- Two of these carry a drone's pair of payload bars beneath its deck.
- Datum: middle of this piece, on the deck's flat underside; x across, z up, bars along y.
- Captive M3 nuts on the deck's top face at x = ±14; thread ends 3.1 mm above the underside. Screws are driven from below.
- Each bar runs in a bought rubber grommet centred at x = ±26, z = -19. The grommet needs a 12 mm hole in a 3 mm panel; its lips are 16 mm across.
- A landing leg starts 5 mm from the middle of this piece along y.
- Load: 0.2 kg of payload shared by both pieces; in a landing about 5 N down on each.
- Outdoors.
- 6,000 a year.

The grommets settle most of the section: their groove needs a 3 mm panel, so the whole web is 3 mm thick. With 5 N to carry, ABS is ample, and one moulding holds both bars at their right spacing.

Each ring is 18 mm outside and 12 mm inside. That leaves 3 mm of wall and shows a little beyond the 16 mm grommet lips. A 9 mm wide post joins each ring to a cross bar 7 mm high.

A 3 mm edge alone would rock against the deck, so the top spreads into a flange 8 mm wide and 2.4 mm thick. Its 4 mm half-width stays clear of the leg 5 mm away.

Two bosses, 7.4 mm across and 8.5 mm long, take M3 x 12 screws: 12 - 8.5 leaves 3.5 mm, enough to pass right through the nut.

The part in build123d (millimetres):

```python
"""Rail hanger. Heights are above the ground: the brief's z = 0, the underside of the deck (here called the bottom plate), is at z = 156."""

import math
from functools import cache
from build123d import *

BOTTOM_Z = 156  # underside of the bottom plate above the ground
PLATE_T = 1.6
HANGING = (Align.CENTER, Align.CENTER, Align.MAX)


def turned(profile):
    """A round fitting from its half section (radius, height)."""
    with BuildPart() as part:
        with BuildSketch(Plane.XZ):
            Polygon((0, profile[0][1]), *profile, (0, profile[-1][1]), align=None)
        revolve(axis=Axis.Z)
    return part.part


def cored(d, depth, lead_in=0, draft=0.6):
    """A core pin's hole from z = 0 upward, d across at its far end."""
    mouth = d / 2 + (depth - lead_in) * math.tan(math.radians(draft))
    return turned([(mouth + lead_in, 0), *[(mouth, lead_in)] * bool(lead_in), (d / 2, depth)])


NUT_H = 1.5
RAIL_X, RAIL_Z = 26, 137
HANGER_SCREW = (14, 12)
SCREW_BEYOND = PLATE_T + NUT_H + 0.4  # of their length, through plate and nut
BOSS_D, CLEAR_D = 7.4, 3.2  # for M3
HANGER_T = 3
HANGER_RING_D, HANGER_BAR_H, HANGER_FLANGE = 18, 7, (8, 2.4)
GROMMET_HOLE = 12


def seat_hole(x, screw_l):
    """Through its boss, for a screw that goes up into a nut on the bottom plate."""
    return Location((x, 0, BOTTOM_Z), (180, 0, 0)) * cored(CLEAR_D, screw_l - SCREW_BEYOND + 1, draft=0.5)


@cache
def make_hanger():
    """Cross bar with the two rings that carry the payload rails."""
    reach, (x, screw_l) = RAIL_X + 3.5, HANGER_SCREW
    with BuildPart() as hanger:
        with BuildSketch(Plane.XZ):
            with Locations((0, BOTTOM_Z - HANGER_BAR_H / 2)):
                Rectangle(2 * reach, HANGER_BAR_H)
            for side in (-1, 1):
                with Locations((side * (reach - 4.5), (BOTTOM_Z + RAIL_Z) / 2)):
                    Rectangle(9, BOTTOM_Z - RAIL_Z)
                with Locations((side * RAIL_X, RAIL_Z)):
                    Circle(HANGER_RING_D / 2)
                    Circle(GROMMET_HOLE / 2, mode=Mode.SUBTRACT)
        extrude(amount=HANGER_T / 2, both=True)
        with BuildSketch(Plane.XY.offset(BOTTOM_Z)):
            SlotOverall(2 * reach + 2, HANGER_FLANGE[0])
        extrude(amount=-HANGER_FLANGE[1])
        with Locations((x, 0, BOTTOM_Z), (-x, 0, BOTTOM_Z)):
            Cylinder(BOSS_D / 2, screw_l - SCREW_BEYOND, align=HANGING)
        add([seat_hole(side * x, screw_l) for side in (-1, 1)], mode=Mode.SUBTRACT)
    return hanger.part


result = make_hanger()
```
